A small camera and a lamp, 75 g together, ride beside a robot's gripper and look down at its fingertips. The gripper's flat side has two M3 threads, one 32 mm below the other. Measured from the upper one, outward and upward, the camera has M3 threads at (20, 5), (22, −17) and (22, −28), and the lamp at (11, −58), (11, −65) and (22, −59). Their mounting faces look forward, 10 mm ahead of the gripper's threads. The tool's axis lies 14 mm inside the gripper's side and 2 mm ahead of those threads; nothing may reach further than 62 mm from it, or it strikes the wrist. The units must keep their aim after knocks. Quantity: 500 a year.

The two mounting directions stand at right angles, so the part is an angle: a 6 mm foot on the gripper's side and a 7 mm plate in front of camera and lamp. I mill it from 6061-T6 flat bar. A bent sheet would be cheaper, but a knock could bend it again and spoil the aim.

The foot runs the whole 82 mm height and is 24 mm deep, which stiffens the plate along its edge. Two M3 screws hold it. The plate narrows in steps, from 45 to 33 to 26 mm. Its inside corners have 5 mm radius, for a 10 mm cutter.

The top 22 mm is a block that stands 5 mm proud of the plate. At full height its outer end would reach √(59² + 20²) = 62.3 mm from the tool's axis. Stepped back by 2.5 mm, it stays at 61.5 mm. The camera's top screw passes the block and is 16 mm long; the others are 12 mm.

CAD program (CadQuery, mm):

```python
"""Camera bracket. X points outward from the gripper's side, Y up and Z forward; the origin lies on that side, 12 mm above the gripper's upper thread and 17 mm ahead of it."""

import cadquery as cq

BRACKET_PLATE = 7
BRACKET_FOOT = 6
BRACKET_DEPTH = 24
BRACKET_CORNER = 5  # inside corners
BRACKET_OUTLINE = [(0, 0), (45, 0), (45, -22), (33, -22), (33, -48), (26, -48), (26, -82), (0, -82)]  # within 62 of the tool's axis, to pass wrist 1
BLOCK_PROUD, BLOCK_CORNER, BLOCK_WIDTH, BLOCK_STEP = 5, 6, 33, 2.5  # the top block stands proud of the plate; its outer end is stepped back and rounded
BLOCK_HEIGHT = -BRACKET_OUTLINE[2][1]
BRACKET_SCREWS = (-12, -44)
CAMERA_SCREWS, LAMP_SCREWS = ((20, -7), (22, -29), (22, -40)), ((11, -70), (11, -77), (22, -71))
CLEAR = 3.4  # M3


def upright_edge(k):
    """Selects the upright edge at a corner of the outline."""
    return cq.selectors.NearestToPointSelector((*BRACKET_OUTLINE[k], (BLOCK_PROUD - BRACKET_PLATE) / 2))


width, length = BRACKET_OUTLINE[1][0], -BRACKET_OUTLINE[-1][1]

bracket = (
    cq.Workplane("XY", origin=(0, 0, -BRACKET_PLATE))
    .polyline(BRACKET_OUTLINE)
    .close()
    .extrude(BRACKET_PLATE + BLOCK_PROUD)
)
bracket = bracket.edges("|Z").edges(upright_edge(3) + upright_edge(5)).fillet(BRACKET_CORNER)
bracket = bracket.edges("|Z").edges(upright_edge(1)).fillet(BLOCK_CORNER)

below_block = cq.Workplane("XY", origin=(0, -BLOCK_HEIGHT - length, 0)).box(width, length, BLOCK_PROUD, centered=False)
step = cq.Workplane("XY", origin=(BLOCK_WIDTH, -length, BLOCK_PROUD - BLOCK_STEP)).box(width, length, BLOCK_STEP, centered=False)
foot = cq.Workplane("XY", origin=(0, -length, -BRACKET_DEPTH)).box(BRACKET_FOOT, length, BRACKET_DEPTH, centered=False)

result = (
    bracket.cut(below_block)
    .cut(step)
    .union(foot)
    .copyWorkplane(cq.Workplane("XY", origin=(0, 0, BLOCK_PROUD)))
    .pushPoints(CAMERA_SCREWS + LAMP_SCREWS)
    .hole(CLEAR)
    .copyWorkplane(cq.Workplane("YZ"))
    .pushPoints([(y, 7 - BRACKET_DEPTH) for y in BRACKET_SCREWS])
    .circle(CLEAR / 2)
    .cutBlind(BRACKET_FOOT)
)
```
